One axle for two places in the lifting rocker of a pallet truck's fork, so that the store keeps a single part. There are four per truck, 800 a year. Measure from the middle of its length.

- **At the load wheel:** two 6204 bearings, centred at ±39.5 mm, bring 8.4 kN. The rocker's plates hold the axle from 48 to 63 mm on each side.
- **At the push rod:** an eye with two bushes for a 20 mm pin, centred at ±24.5 mm, brings 34 kN at every lift. Here the plates reach from 38 to 63 mm.

In both places the plates are drilled across the axle at ±55.5 mm: for a 5 mm pin at the wheel, and for a cone-point M6 screw at the rod. The axle mustn't turn or wander, nor stick out of the plates. It works close to the floor, in dirt and splashes.

The push rod decides the strength. Half its load, 17 kN, acts 26 mm from the middle of a plate: 442 N m, which on a 20 mm shaft is 563 MPa. The wheel causes only 86 MPa. So the axle is 42CrMo4, hardened, which also gives the dry bushes a surface that lasts.

It is a plain cylinder, 126 mm long, flush with the plates' outer faces. Ground to 19.99 mm, it slides into the bearings' 20 mm bores and still runs closely in the bushes.

A 5 mm hole goes right through at 55.5 mm from the middle on each side. A pin passes through it at the wheel; at the rod the screw's cone seats in its mouth. Both holes lie inside the plates, beyond the stretch that bends most. The ends have 1 mm chamfers to find their way in. It is turned, cross-drilled while soft, then hardened and ground.

The model, in build123d:

```python
"""Axle."""

from build123d import *

PIN_D = 20
SPRING_PIN_D = 5
ROCKER_ARM_T = 15
ROCKER_GAP = 96
ROCKER_Y, ROCKER_W = (ROCKER_GAP + ROCKER_ARM_T) / 2, ROCKER_GAP + 2 * ROCKER_ARM_T
AXLE_D = 19.99


def drum(d, axis, start, end, *places, mode=Mode.ADD):
    """Adds cylinders along an axis to the open part; a place gives the two other coordinates."""
    k = "xyz".index(axis)
    with Locations(*[(*p[:k], (start + end) / 2, *p[k:]) for p in places or [(0, 0)]]):
        Cylinder(d / 2, abs(end - start), rotation=[(0, 90, 0), (90, 0, 0), (0, 0, 0)][k], mode=mode)


def bore(d, axis, start, end, *places):
    drum(d, axis, start, end, *places, mode=Mode.SUBTRACT)


with BuildPart() as axle:
    drum(AXLE_D, "z", -ROCKER_W / 2, ROCKER_W / 2)
    chamfer(axle.edges().filter_by(GeomType.CIRCLE), 1)
    bore(SPRING_PIN_D, "x", -PIN_D, PIN_D, (0, -ROCKER_Y), (0, ROCKER_Y))

result = axle.part
```
